- Job: one of four posts that hold a thin metal plate above a robot's deck, and support a plastic cover just under that plate.
- Datum: the deck's top. The deck is 5 mm steel with a 5.5 mm hole on the post's axis.
- The plate's underside lies 63 mm up. It is 2 mm thick, with a 6.6 mm hole on the axis.
- The cover is formed sheet, 3 mm thick, its top level with the plate's underside. It must be free to shift 1 mm each way, and the joint must not rely on squeezing it.
- Load: the weight of the covers, at most 80 N over four posts.
- Both ends are fastened from outside, at different stages of assembly.
- Indoor use; 480 a year.

The load is slight; what matters is that the upper screw clamps metal only. A plain post would trap the plastic under the plate, and the joint would loosen as the sheet creeps.

So the post has a step. Its 20 mm body ends 59.7 mm up and carries the cover. A 12 mm spigot, 3.3 mm high, passes through it and meets the plate. With a 14 mm hole in the cover there is 1 mm of float each way, and at least 2 mm of shoulder stays under the sheet all round. A spigot only as high as the sheet would have no height to spare: a sheet just 0.1 mm over its 3 mm would be pinched under the plate and couldn't shift, and the screw would then clamp plastic. The extra 0.3 mm leaves sheet of up to 3.3 mm free. A 3 mm sheet can lie up to 0.3 mm below the plate, which is within what forming itself varies.

Each end has a blind M5 thread, 13 mm deep, so the two screws go in independently. The spigot leaves 3.5 mm of metal round the thread.

Turning from 6061 bar gives body, step and both threads, and the aluminium needs no coating indoors.

CAD program (CadQuery, mm):

```python
"""Cover post. The hem plate is screwed down on its spigot, metal to metal; the base cover lies on its shoulder."""

import cadquery as cq

WALL = 3
HEM_Z = 262
PITCH = {2.5: 0.45, 3: 0.5, 4: 0.7, 5: 0.8, 6: 1, 8: 1.25}
PLATE = 5
DECK_T = PLATE
CHASSIS_Z = 70
FLOOR_Z = CHASSIS_Z + PLATE
POST_LONG = 119
DECK_Z = FLOOR_Z + POST_LONG
DECK_TOP = DECK_Z + DECK_T
COVER_POST_D = 20
COVER_SPIGOT = 12
COVER_PLAY = 0.3  # the spigot is this much higher than the sheet, so that thick sheet isn't pinched


def blind_tap(d, deep):
    """A tapped hole rising from the origin. Threads stand at their major diameter; blind holes end in the drill's point."""
    r = d / 2
    core, floor = r - PITCH[d] / 2, deep + 3 * PITCH[d]
    side = [(r, -1), (r, deep), (core, deep), (core, floor), (0, floor + 0.6 * core)]
    return cq.Workplane("XZ").polyline([(0, -1), *side]).close().revolve(360, (0, 0), (0, 1))


COVER_POST_LONG = HEM_Z - DECK_TOP
COVER_SHOULDER = COVER_POST_LONG - WALL - COVER_PLAY

hole = blind_tap(5, 13)

result = (
    cq.Workplane("XY")
    .circle(COVER_POST_D / 2)
    .extrude(COVER_SHOULDER)
    .faces("<Z")
    .edges()
    .chamfer(0.5)
    .union(cq.Workplane("XY", origin=(0, 0, COVER_SHOULDER)).circle(COVER_SPIGOT / 2).extrude(COVER_POST_LONG - COVER_SHOULDER))
    .faces(">Z")
    .edges()
    .chamfer(0.5)
    .cut(hole)
    .cut(hole.mirror("XY").translate((0, 0, COVER_POST_LONG)))
)
```
